A valance of about 1.6 kg closes the foot of an incubator and pulls off forward by hand; its front is 72 mm ahead of the cabinet's front face, and its underside is level with that of the cabinet's frame. Two supports, centred 280 mm either side of the cabinet's centre line and 2,000 a year in all, carry its lower flange and let it slide, each with half its weight and up to 40 N from a leaning hand, so about 50 N at the front edge. Each is held to the frame from below by two 4.2 mm tapping screws 28 mm apart, 14 mm behind the front face; a levelling foot's nut begins 39 mm behind that face, the valance's finger slot begins 35 mm inward of the support's centre, and the castor platform lies 30 mm below the frame.

A flat plate screwed under the frame puts its upper face exactly at the valance's underside, so the valance rests on it and slides off without a step. I cut it by laser from 2.5 mm DC01 steel, tumble it and powder coat it.

The load tips the plate about its rear end, so it bends most at the screws, 86 mm behind the front edge. There two 4.8 mm holes leave 40.4 mm of its 50 mm width: 50 x 86/(40.4 x 2.5²/6) = 102 MPa, which DC01 bears. In 1.5 mm sheet it would be 284 MPa, and the plate would stay bent.

The plate is 96 mm long. It ends flush with the valance's front, so nothing sticks out, and at the rear it stops 15 mm before the foot's nut. Its width leaves 10 mm to the finger slot. The corners have a 3 mm radius for the hands that reach under here.

The model, in FreeCAD:

```python
"""Valance shoe. The origin is midway between the screws on the plate's underside, 14 behind the cabinet's front face; y points to the rear."""

import FreeCAD as App
import Part
from FreeCAD import Vector

CLEAR = 4.8
BOTTOM = 116
SHOE_T = 2.5
DOOR_FRONT = -72


def pair(x, y, z):
    return [Vector(-x, y, z), Vector(x, y, z)]


SHOES, SHOE_HOLES = pair(280, 14, BOTTOM - SHOE_T), pair(14, 0, 0)


def block(x0, x1, y0, y1, z0, z1):
    return Part.makeBox(x1 - x0, y1 - y0, z1 - z0, Vector(x0, y0, z0))


def holes(shape, places, d, reach=6):
    rods = [Part.makeCylinder(d / 2, 2 * reach, p - Vector(0, 0, reach)) for p in places]
    return shape.cut(rods)


shoe = block(-25, 25, DOOR_FRONT - SHOES[0].y, 10, 0, SHOE_T)
corners = [e for e in shoe.Edges if e.BoundBox.ZLength > SHOE_T / 2]
shoe = shoe.makeFillet(3, corners)
shoe = holes(shoe, SHOE_HOLES, CLEAR)

result = shoe
Part.show(result)
```
